One of these stands at each side of a truck radiator and carries it. In mm from the radiator's centre, its plastic tanks offer lugs with faces at ±47.5 in depth. They take M6 screws 345.5 out at heights ±465, and 311 out at ±480. The lower screws clamp on steel sleeves; the upper ones pass through steel bushes, 9 in diameter with 11.5 heads, which move 2 up and 1 down as the core heats and cools. The core's side reaches 354.9 out. Fan shroud and cooler bolt on front and rear: M8 at 334 out, heights 358, 319, -308 and -347, and M6 at 340 out, ±400; their bolts need 17 behind the face, where the core is ±31 deep. A chassis arm pulls on the outside at heights 76 to 236, with 650 N at a lever of 72. Limits: 400 out, 120 deep. Yearly need: 40,000.

Bolting faces front and rear and a flat outside for the arm make a channel. I stamp it from 2 mm S235 steel, to which the arm can be welded, and powder coat both together. It is 100 deep: 31 + 17 + 2 to each side.

The flanges are 32.5 wide. The arm's moment is 650 × 72 = 47 N·m on a section of about 1,160 mm³, or 40 MPa. Above and below ±367 they widen to 56.5, to reach the inner screws, which lie 46 in from the outside.

The lower screw holes are 6.6 round and carry the weight. The upper ones are slots 9.4 wide with 3 of travel, set 0.5 high, so a bush can rise 2 and sink 1. The 11.5 heads overlap their sides by about 1.

Front and rear flanges are alike, so one die serves both sides of the radiator. Each flange also has a T-shaped slot near either end.

The part in FreeCAD (millimetres):

```python
"""Side frame. Channel for either side, with flanges that widen to reach the tanks.

x runs inward from the web's outside, which stands 357 out from the radiator's centre; z is the height above that centre.
"""

import FreeCAD as App
import Part
from FreeCAD import Vector

FRAME_T = 2
FRAME_R = 1.6
FRAME_DEPTH = 100  # it leaves 17 behind the shroud holes for nut and bolt; the rear flange repeats the front one
FLANGE, FLARE_Z, WEB_Z, EAR, EAR_R = 32.5, 367, 478.5, (56.5, 492.5), 8
SCREWS = [(11.5, 465), (46, 480)]
SCREW_HOLE = 6.6
SHRINK, GROWTH, SLOT_W = 1, 2, 9.4  # the upper screw holes are slots: the core shrinks in frost and grows when hot
SHROUD_HOLES = [(17, 400, 6.6), (17, -400, 6.6), *((23, z, 9) for z in (358, 319, -308, -347))]  # for M6 and M8
T_SLOT, T_BAR, T_STEM, T_R = (32, 473), (3, 16), (11, 4), 1
THROUGH = Vector(0, 2 * FRAME_DEPTH, 0)


def block(width, height, length, r):
    """A box with its back on x = 0 and the two long edges there rounded."""
    box = Part.makeBox(height, width, length, Vector(0, -width / 2, -length / 2))
    back = [e for e in box.Edges if e.BoundBox.XMax < 0.01 and e.BoundBox.ZLength > length / 2]
    return box.makeFillet(r, back)


def channel(width, height, length, t, r):
    """A bent U with its back on x = 0, open toward +x."""
    outer = block(width, height, length, r + t)
    inner = block(width - 2 * t, height, length, r)
    return outer.cut(inner.translated(Vector(t, 0, 0)))


def bar(x, z, width, height):
    """A rectangular cutter through both flanges, centred on x and z."""
    return Part.makeBox(width, 2 * FRAME_DEPTH, height, Vector(x - width / 2, -FRAME_DEPTH, z - height / 2))


def slot(x, z, travel, width):
    """An upright slot cutter through both flanges, centred on x and z."""
    r, h = width / 2, travel / 2

    def at(dx, dz):
        return Vector(x + dx, -FRAME_DEPTH, z + dz)

    outline = Part.Wire([
        Part.Arc(at(r, h), at(0, h + r), at(-r, h)).toShape(),
        Part.LineSegment(at(-r, h), at(-r, -h)).toShape(),
        Part.Arc(at(-r, -h), at(0, -h - r), at(r, -h)).toShape(),
        Part.LineSegment(at(r, -h), at(r, h)).toShape(),
    ])
    return Part.Face(outline).extrude(THROUGH)


half = [(0, WEB_Z), (FRAME_T + FRAME_R, WEB_Z), EAR, (FLANGE, FLARE_Z)]
points = [Vector(x, -FRAME_DEPTH, z) for x, z in [(x, -z) for x, z in half] + half[::-1]]
flange = Part.Face(Part.makePolygon(points + points[:1])).extrude(THROUGH)
flange = flange.makeFillet(EAR_R, [e for e in flange.Edges if e.BoundBox.XMin > EAR[0] - 0.01])

cutters = []
for x, z, d in [*SHROUD_HOLES, *((x, -z, SCREW_HOLE) for x, z in SCREWS)]:
    cutters.append(Part.makeCylinder(d / 2, 2 * FRAME_DEPTH, Vector(x, -FRAME_DEPTH, z), Vector(0, 1, 0)))
for x, z in SCREWS:
    cutters.append(slot(x, z + (GROWTH - SHRINK) / 2, SHRINK + GROWTH, SLOT_W))
for z in (T_SLOT[1], -T_SLOT[1]):
    t_bar = bar(T_SLOT[0], z, *T_BAR)
    cutters.append(t_bar.makeFillet(T_R, [e for e in t_bar.Edges if e.BoundBox.YLength > FRAME_DEPTH]))
    cutters.append(bar(T_SLOT[0] - T_STEM[0] / 2, z, *T_STEM))
for cutter in cutters:
    flange = flange.cut(cutter)

result = channel(FRAME_DEPTH, EAR[0], 2 * EAR[1], FRAME_T, FRAME_R).common(flange).removeSplitter()
Part.show(result)
```
